- Bottom of an operator's console that stands on a machine table; 30 a year.
- Datum: the console's front face and its middle. The console is 250 wide and 145 deep outside, without its 2 mm back panel, which lies against the rear of this part.
- The front panel and both side panels are 2 mm steel and stand outside this part. The side panels are welded to it and to the front panel.
- The table has two M5 threads, 80 mm back, at 85 mm left and 45 mm right of the middle.
- Cables come up through a 25 mm hole in the table, 80 mm back and 20 mm left. One grommet lines both.
- A removable back panel is held by M4 screws. The lower two are 100 mm either side of the middle and 13 mm up.
- Forces are those of a hand on the buttons. Indoors, painted.

The lower edge of the back panel needs something to screw to, so the floor turns up there. I make it from 2 mm DC01, laser cut and bent once, with a 20 mm flange at the back.

Its width is 246 mm, which fits between the two side panels, and it starts 2 mm back to sit behind the front panel. The outside corners can then be welded and painted as one shell.

Two 5.5 mm holes take the table screws, and the 25 mm cable hole lies over the table's own. A 2 mm flange is too thin for a useful M4 thread, so it has two 5.4 mm holes for clinch nuts. The back can then come off repeatedly without wearing the sheet.

The model, in CadQuery:

```python
"""Console floor."""

import cadquery as cq

CLINCH_HOLE = 5.4
TABLE_Y = 220
TABLE_CABLE_D = 25
TABLE_CABLE_HOLES = [(75, 770), (1010, 865), (485, 555), (1005, 300)]  # in the table, from the left and front faces of the machine's stand; the last lies under the console
CONSOLE_X, CONSOLE_W, CONSOLE_D, CONSOLE_T = 900, 250, 145, 2
CONSOLE_LIP = 20
CONSOLE_BOLTS = [(-85, 80), (45, 80)]
CLEAR = {4: 4.5, 5: 5.5, 6: 6.6, 8: 9, 10: 11, 12: 13.5}

CONSOLE_HALF = CONSOLE_W / 2 - CONSOLE_T
CONSOLE_BACK_SCREWS = [(x, 13) for x in (-100, 100)]

# The section of a bent sheet; the inner radius is one thickness.
part = (
    cq.Workplane("YZ")
    .moveTo(CONSOLE_T, 0)
    .lineTo(CONSOLE_D - 2 * CONSOLE_T, 0)
    .tangentArcPoint((CONSOLE_D, 2 * CONSOLE_T), relative=False)
    .lineTo(CONSOLE_D, CONSOLE_LIP)
    .lineTo(CONSOLE_D - CONSOLE_T, CONSOLE_LIP)
    .lineTo(CONSOLE_D - CONSOLE_T, 2 * CONSOLE_T)
    .tangentArcPoint((CONSOLE_D - 2 * CONSOLE_T, CONSOLE_T), relative=False)
    .lineTo(CONSOLE_T, CONSOLE_T)
    .close()
    .extrude(CONSOLE_HALF, both=True)
)

floor = cq.Workplane("XY", origin=(0, 0, CONSOLE_T))
lip = cq.Workplane("XZ", origin=(0, CONSOLE_D - CONSOLE_T, 0))

result = (
    part.copyWorkplane(floor)
    .pushPoints(CONSOLE_BOLTS)
    .hole(CLEAR[5], CONSOLE_T)
    .copyWorkplane(floor)
    .pushPoints([(TABLE_CABLE_HOLES[-1][0] - CONSOLE_X - CONSOLE_W / 2, TABLE_CABLE_HOLES[-1][1] - TABLE_Y)])
    .hole(TABLE_CABLE_D, CONSOLE_T)
    .copyWorkplane(lip)
    .pushPoints(CONSOLE_BACK_SCREWS)
    .hole(CLINCH_HOLE, CONSOLE_T)
)
```
